Robot base, sixty a year. It holds the shoulder drive on a pedestal, against 137 N m about the axis, 70 N m of tilt and 360 N sideways from the swinging arm. Datum: shoulder axis and underside; forward is away from the cables.

- **Pedestal:** plate 226 wide, from 85 forward to 189 back. M8 threads 98 either side, at 43 forward and 119 back. Two 8 mm dowels 98 either side, 21 forward.
- **Drive:** drops in from above, its top at 213. Flange 127.7 across and 21 deep, body 94 across, eight M5 on a 105 circle. The motor, 60 square, hangs down to 21.
- **Connector panel:** on the rear, 183 back, 158 wide. Five M4 screws: 74 either side at 24 and 180 high, and one more on the left at 70. Its tab lies on top of the base at 193 and carries a conduit fitting, 150 back; the M36 nut, 46 across flats, hangs 6 below the tab and comes in from the rear with the panel.
- **Socket plate:** 182 x 72 x 3, underneath, centred 77 back. Four M4 screws 85 either side, at 53 and 101 back.
- **Battery holder:** 22 mm thread, left wall, 150 back, 70 high.
- **Stop:** a 24 mm roller under the arm circles at radius 104, from 195.5 to 214.5 high. Halt it 133 degrees either way from forward.

A hollow housing with a foot, a bearing seat and stops suits a sand casting; sixty a year won't pay for a die. A356 is cast round one core, with 6 mm walls and 1.2 degrees of draft. The foot is machined first, and everything else from it.

The top has two levels. Round the shoulder it stands 213 mm high for the drive. Behind, it drops to 193, so the roller passes 2.5 mm above it. Two cast blocks, 28 x 15 and 17 high, stand 33 degrees either side of the rear and meet the roller at 133 degrees.

The drive sits in a 128 mm bore, 21 deep. Below its seat 18 mm of metal remains for M5 threads 11 mm deep.

The foot is 15 mm thick, with flat seats for the bolts. A rear opening, 136 wide and from 34 to 175 high, gives hands and cables a way in. The underside is recessed 3.2 mm, so the socket plate stays clear of the pedestal.

The part in CadQuery (millimetres):

```python
"""Base."""

import math
import cadquery as cq

PITCH = {3: 0.5, 4: 0.7, 5: 0.8, 6: 1, 8: 1.25, 16: 2}
TAP_DRILL = {3: 2.5, 4: 3.3, 5: 4.2, 6: 5, 8: 6.8, 16: 14}
CLEARANCE = {3: 3.4, 4: 4.5, 5: 5.5, 6: 6.6, 8: 9}
LEAD_IN = 0.5
DRAFT = 1.2  # of the castings, degrees
PANEL_HOLE = 22.5
PED_Y = 170
PED_CORNER = 25
J1_Y = 222
FOOT_W, FOOT_L, FOOT_T, FOOT_MID = 226, 274, 15, PED_Y - J1_Y
FOOT_BOLTS, FOOT_BOLT_Y, DOWEL_Y = (196, 162), -38, 21
BOLT_SEAT_D, BOLT_SEAT_DEPTH = 20, 1
BASE_R, BASE_BACK, BASE_H, BOSS_H, BASE_WALL = 84, -183, 193, 213, 6
BASE_FRAME, BASE_WINDOW = 12, (136, 34, 175)  # rear opening: width, sill, lintel
BASE_NOTCH = 58  # for the conduit fitting's nut
BASE_TOP_HOLES = [(-73, -167), (-53, -167)]
J1_STOP_AT, J1_STOP, J1_STOP_ANGLE = 104, (28, 15, 17), 33
PANEL_SCREW_X = 74
PANEL_SCREW_Z = (24, 180)
PANEL_BOND_Z = 70
CONDUIT_Y = -150
CELL_HOLDER_AT = (-150, 70)
SOCKET_PLATE, SOCKET_PLATE_Y, SOCKET_PLATE_HOLES, SOCKET_PLATE_SINK, SOCKET_RECESS_R = (182, 72), -77, (170, 48), 3.2, 8  # let into the underside
SHOULDER = dict(outer_pcd=105)
RING_W = 15
CASE_D = 94
CASE_RIM = 128
CASE_FLANGE = 6


def rounded(w, h, r):
    return cq.Sketch().rect(w, h).vertices().fillet(r)


def turned(points):
    """Revolves a half section, given as (diameter, z) or (diameter, z, chamfer), about z."""
    spots, outline = [cq.Vector(p[0] / 2, p[1], 0) for p in points], []
    for k, point in enumerate(points):
        if len(point) > 2:
            for side in (spots[k - 1], spots[(k + 1) % len(spots)]):
                outline.append(spots[k] + (side - spots[k]).normalized() * point[2])
        else:
            outline.append(spots[k])
    return cq.Workplane("XZ").polyline([(p.x, p.y) for p in outline]).close().revolve(360, (0, 0), (0, 1))


def drilled(work, seats, d, depth):
    """Holes at the points of a workplane whose normal points out of the work."""
    return work.cut(seats.circle(d / 2).extrude(-depth))


def reamed(work, seats, d, depth):
    """An H7 hole for a dowel or a post."""
    return drilled(work, seats, d, depth)


def tapped(work, seats, m, depth):
    work = drilled(work, seats, m, depth)
    return drilled(work, seats, TAP_DRILL[m], depth + 3 * PITCH[m])


ROBOT_DOWELS = [(side * FOOT_BOLTS[0] / 2, DOWEL_Y) for side in (-1, 1)]
RING_START = 22.5
PANEL_SCREWS = [(side * PANEL_SCREW_X, z) for side in (-1, 1) for z in PANEL_SCREW_Z] + [(-PANEL_SCREW_X, PANEL_BOND_Z)]
SLOPE = math.tan(math.radians(DRAFT))
CELL_SEAT = cq.Plane(
    origin=(CELL_HOLDER_AT[1] * SLOPE - BASE_R, *CELL_HOLDER_AT), xDir=(0, 1, 0), normal=(-1, 0, SLOPE)
)


def base_outline(z, r, back):
    return (
        cq.Workplane("XY", origin=(0, 0, z))
        .moveTo(-r, 0)
        .lineTo(-r, back)
        .lineTo(r, back)
        .lineTo(r, 0)
        .threePointArc((0, r), (-r, 0))
        .close()
    )


def base_foot():
    return (
        cq.Workplane("XY", origin=(0, FOOT_MID, 0))
        .placeSketch(rounded(FOOT_W, FOOT_L, PED_CORNER))
        .extrude(FOOT_T, taper=DRAFT)
    )


def bolt_seats():
    cone = cq.Solid.makeCone(BOLT_SEAT_D / 2, BOLT_SEAT_D / 2 + 0.5, 4)
    return (
        cq.Workplane("XY", origin=(0, FOOT_BOLT_Y, FOOT_T - BOLT_SEAT_DEPTH))
        .rarray(*FOOT_BOLTS, 2, 2)
        .eachpoint(lambda loc: cone.moved(loc), True)
    )


def base_outside():
    """The solid body on its foot, drafted upward, with stock on the seat of the panel."""
    back = BASE_BACK - 5.8
    body = base_outline(0, BASE_R, back).extrude(BOSS_H, taper=DRAFT)
    step = (
        cq.Workplane("XY", origin=(0, back / 2 - 5, BASE_H))
        .rect(3 * BASE_R, 10 - back)
        .extrude(BOSS_H)
        .cut(cq.Workplane(obj=cq.Solid.makeCone(BASE_R, BASE_R - BOSS_H * SLOPE, BOSS_H)))
    )
    body = body.cut(step)
    for side in (-1, 1):
        stop = (
            cq.Workplane("XY", origin=(0, -J1_STOP_AT, BASE_H))
            .placeSketch(rounded(*J1_STOP[:2], 3))
            .extrude(J1_STOP[2], taper=2)
            .rotate((0, 0, 0), (0, 0, 1), side * J1_STOP_ANGLE)
        )
        body = body.union(stop)
    body = body.union(base_foot())
    for side in (-1, 1):  # blend into the foot
        x = side * (BASE_R - FOOT_T * SLOPE)
        blend = (
            cq.Workplane("XZ")
            .moveTo(x - side * 6 * SLOPE, FOOT_T + 6)
            .radiusArc((x + side * 6, FOOT_T), -side * 6.2)
            .lineTo(x - side * 3, FOOT_T)
            .lineTo(x - side * 3, FOOT_T + 6)
            .close()
            .extrude(-BASE_BACK)
        )
        body = body.union(blend)
    return body.cut(bolt_seats())


def base_room():
    """All that the core forms inside, with the rear opening."""
    ring_bottom = BOSS_H - RING_W - CASE_FLANGE - 18
    width, sill, lintel = BASE_WINDOW
    room = (
        base_outline(-20, BASE_R - BASE_WALL + 20 * SLOPE, BASE_BACK + BASE_FRAME - 2)
        .extrude(BASE_H + 12, taper=DRAFT)
        .faces(">Z")
        .edges()
        .fillet(4)
    )
    window = (
        cq.Workplane("XZ", origin=(0, BASE_BACK - 10, (sill + lintel) / 2))
        .placeSketch(rounded(width, lintel - sill, 4))
        .extrude(-BASE_FRAME - 20)
    )
    return (
        room.cut(turned([(0, ring_bottom), (CASE_RIM - 4, ring_bottom, 3), (CASE_RIM + 6, BASE_H), (0, BASE_H)]))
        .union(window)
        .union(turned([(0, ring_bottom - 1), (CASE_D - 4, ring_bottom - 1), (CASE_D - 6, ring_bottom + 14, 3), (0, ring_bottom + 14)]))
    )


def behind_base():
    """What lies behind the seat of the connector panel, above the foot."""
    section = [(BASE_BACK, FOOT_T), (BASE_BACK, BASE_H - 3), (BASE_BACK + 4, BASE_H + 1), (BASE_BACK - 60, BASE_H + 1), (BASE_BACK - 60, -30), (FOOT_MID - FOOT_L / 2 - 3, -30), (FOOT_MID - FOOT_L / 2 - 3, FOOT_T)]
    return cq.Workplane("YZ").polyline(section).close().extrude(FOOT_W, both=True)


seat = BOSS_H - RING_W - CASE_FLANGE
base = base_outside().cut(behind_base()).cut(base_room())
base = base.cut(
    turned([(0, seat - 30), (CASE_D + 2, seat - 30), (CASE_D + 2, seat), (CASE_RIM, seat), (CASE_RIM, BOSS_H - LEAD_IN), (CASE_RIM + 2 * LEAD_IN, BOSS_H), (0, BOSS_H)])
)
notch = (
    cq.Workplane("XY", origin=(0, 0, BASE_WINDOW[2] - 1))
    .moveTo(BASE_NOTCH / 2, BASE_BACK - 1)
    .lineTo(BASE_NOTCH / 2, CONDUIT_Y)
    .threePointArc((0, CONDUIT_Y + BASE_NOTCH / 2), (-BASE_NOTCH / 2, CONDUIT_Y))
    .lineTo(-BASE_NOTCH / 2, BASE_BACK - 1)
    .close()
    .extrude(BASE_H - BASE_WINDOW[2] + 1)
)
base = base.cut(notch)
recess = (
    cq.Workplane("XY", origin=(0, SOCKET_PLATE_Y, 0))
    .placeSketch(rounded(SOCKET_PLATE[0] + 2, SOCKET_PLATE[1] + 2, SOCKET_RECESS_R))
    .extrude(SOCKET_PLATE_SINK)
)
base = base.cut(recess)

underside = cq.Plane(origin=(0, SOCKET_PLATE_Y, SOCKET_PLATE_SINK), xDir=(1, 0, 0), normal=(0, 0, -1))
base = tapped(base, cq.Workplane(underside).rarray(*SOCKET_PLATE_HOLES, 2, 2), 4, 8.2)
base = tapped(base, cq.Workplane("XY", origin=(0, 0, seat)).polarArray(SHOULDER["outer_pcd"] / 2, RING_START, 360, 8), 5, 11)
base = tapped(base, cq.Workplane("XY", origin=(0, 0, BASE_H)).pushPoints(BASE_TOP_HOLES), 3, 4.5)
base = drilled(base, cq.Workplane(CELL_SEAT), PANEL_HOLE, BASE_WALL + 0.5)
base = drilled(base, cq.Workplane("XY", origin=(0, FOOT_BOLT_Y, FOOT_T)).rarray(*FOOT_BOLTS, 2, 2), CLEARANCE[8], FOOT_T)
base = reamed(base, cq.Workplane("XY", origin=(0, 0, FOOT_T)).pushPoints(ROBOT_DOWELS), 8, FOOT_T)
base = tapped(base, cq.Workplane("XZ", origin=(0, BASE_BACK, 0)).pushPoints(PANEL_SCREWS), 4, 7)

result = base
```
